Under each motor of a drone sits a round pod, and the arm's tube enters it from the side. A fairing is wanted to lead the pod's shape down to the tube.

- Datum: the pod's upright axis at x = 0; the tube's axis at z = 0, coming from -x.
- Tube: 40 mm across. The fairing slides along it during assembly and must not grip it.
- Pod: side wall of 54 mm radius at z = 46.5, narrowing downward by 1.5 degrees to a floor at z = -24.5, whose edge is rounded by 8 mm. The fairing is fixed to this wall.
- A motor controller ends at x = -185, and its screws must stay free.
- Weather and rotor wash are the only loads.
- Every fairing is identical: 320 a year.

One shape at 320 a year, small and thin, can carry a simple mould. PC-ABS takes knocks and paint.

The form blends a circle into an ellipse. At x = -98 it is a ring round the tube with a 40.6 mm bore, so it slides on with 0.3 mm all round. Toward the pod it grows to about 57 mm wide and 64 mm tall, inside the pod's height. Its end is cut to the pod's own tapered wall, which gives the adhesive a close, curved seam. Only at the pod's rounded lower edge does a small gap stay open.

The walls are 1.5 mm at the nose and 2 mm at the pod. Inside and outside both widen steadily toward the pod, so the mould opens along the arm with no slides. The nose stays 87 mm clear of the controller.

CAD program (build123d, mm):

```python
"""Pod wedge. Fairing that runs from the pod down to the tube."""

import math
from build123d import *

EDGE = 0.5
TUBE_D = 40
MOTOR_Z = 47
MOTOR_D = 108
POD_LOW = -24.5
POD_WALL = 2
WEDGE_FROM = -98
WEDGE_TO = -43
WEDGE_W = 58
POD_TOP, POD_DRAFT, POD_BORE, NOSE_WALL = MOTOR_Z - EDGE, 1.5, TUBE_D + 0.6, 1.5
CUT = Mode.SUBTRACT


def turned(outline, axis=Axis.X):
    """A solid of revolution from (along, radius) corners."""
    with BuildPart() as part:
        with BuildSketch(Plane.XZ):
            Polygon(*[(a, r) if axis == Axis.X else (r, a) for a, r in outline], align=None)
        revolve(axis=axis)
    return part.part


def pod_cone(grow=0.0):
    """The pod's side wall, carried on above and below."""
    past, slope = 40, math.tan(math.radians(POD_DRAFT))
    return turned([(z, r) for z in (POD_LOW - past, POD_TOP + past) for r in (0, MOTOR_D / 2 + grow + (z - POD_TOP) * slope)[::1 if z < 0 else -1]], Axis.Z)


def wedge(nose_wall, inset):
    with BuildPart() as body:
        with BuildSketch(Plane.YZ.offset(WEDGE_FROM)):
            Circle(POD_BORE / 2 + nose_wall)
        with BuildSketch(Plane.YZ.offset(WEDGE_TO)):
            with Locations((0, (POD_TOP + POD_LOW) / 2)):
                Ellipse(WEDGE_W / 2 - inset, (POD_TOP - POD_LOW) / 2 - 1 - inset)
        loft()
    return body.part


with BuildPart() as fairing:
    add(wedge(NOSE_WALL, 0))
    add([wedge(0, POD_WALL), pod_cone()], mode=CUT)

result = fairing.part
```
